Six of these plates (9,000 a year, one design for all places) link the bushings of a 12 kV breaker to its three poles inside a dry tank, and each carries 630 A, or 20 kA for 4 s. In heights from the pole's axis, an M12 bolt on that axis holds either a 29.9 mm copper stem or a 50 × 6 mm foil link; two M8 bolts draw on the bushing's flat spade, at 95 and 75 mm on the middle phase, and at 98.4 and 78.9 mm on the outer ones, where the spade leans 12° and the bolts stand 20.1 and 24.3 mm to the left or right. Above 113 mm the 14 mm thick spade becomes a 24 mm round, and the plate must end below it. The insulating case has inner walls 90 mm apart and is free from −73 to 127 mm; its ledges, 12.8 mm apart, 4.5 mm high and 70 mm long, from −18 to 52 mm, take the contact force of 1,660 N, and its M6 screws enter from both sides at −8 and 42 mm.

The plate must pass current, hold threads and take the contact force, so it is milled from 12.7 mm copper flat bar and silvered for its joints.

- **Thickness:** current alone would need less: at the upper M6 holes, which all of it must pass, 927 mm² gives 0.68 A/mm². But 12.7 mm gives the M8 threads 1.6 diameters of copper, leaves 3.3 mm on each side of the M6 threads in the edges, and fits the ledges with 0.1 mm to spare.
- **Bending:** 1,660 N in the middle of an 85 mm span, on 57 mm of height beside the hole, gives about 23 MPa.
- **Six M8 holes:** each place uses two. The pattern is symmetrical, so one plate serves both leaning phases and the upright one.
- **Outline:** 90 mm wide to meet both case walls, and 131 mm high, from −22 to 109 mm, to take in the highest bolts.
- **Edges:** rounded to 2 mm, because a sharp live edge could start corona at 12 kV.

The part in OpenSCAD (millimetres):

```openscad
// Terminal plate, lying flat: heights run along y from the pole's axis, and the thickness along z from 0.
// It is tapped for the bushing's spade of any of the three phases.

$fn = 96;

T13 = 12.7;
PHASES = [-1, 0, 1];
BUSHING_Y = 216;
BUSHING_Z = 564;
OUTER_Z = 561;
SPLAY = 12;
SPADE_HOLES = [-294, -314];
POLE_PITCH = 175;
POLE_Z = 175;
LIVE_EDGE = 2;  // radius on the edges of live plates
PLATE_W = 90;
PLATE_Z = [-22, 109];
SHELL_SCREWS = [-8, 42];
CORNER = 6;
SCREW_DEPTH = 18;
eps = 0.01;

studs = [
    for (phase = PHASES, z = SPADE_HOLES) [
        phase * (BUSHING_Y - POLE_PITCH) + z * sin(phase * SPLAY),
        (phase == 0 ? BUSHING_Z : OUTER_Z) + z * cos(phase * SPLAY) - POLE_Z
    ]
];

// Round holes through the plate
module holes(d, places) {
    for (p = places)
        translate([p[0], p[1], -eps])
            cylinder(d = d, h = T13 + 2 * eps);
}

// Corner of the plate, with its top and bottom edges rounded
module corner() {
    rotate_extrude()
        hull() {
            square([CORNER - LIVE_EDGE, T13]);
            for (z = [LIVE_EDGE, T13 - LIVE_EDGE])
                translate([CORNER - LIVE_EDGE, z])
                    intersection() {
                        circle(LIVE_EDGE);
                        translate([0, -LIVE_EDGE])
                            square([LIVE_EDGE, 2 * LIVE_EDGE]);
                    }
        }
}

module blank() {
    hull()
        for (x = [-PLATE_W / 2 + CORNER, PLATE_W / 2 - CORNER],
             y = [PLATE_Z[0] + CORNER, PLATE_Z[1] - CORNER])
            translate([x, y, 0])
                corner();
}

difference() {
    blank();
    holes(13, [[0, 0]]);
    holes(8, studs);  // tapped M8
    for (s = [-1, 1], z = SHELL_SCREWS)
        translate([s * (PLATE_W / 2 - SCREW_DEPTH), z, T13 / 2])
            rotate([0, s * 90, 0])
                cylinder(r = 3, h = SCREW_DEPTH + eps);  // tapped M6
}
```
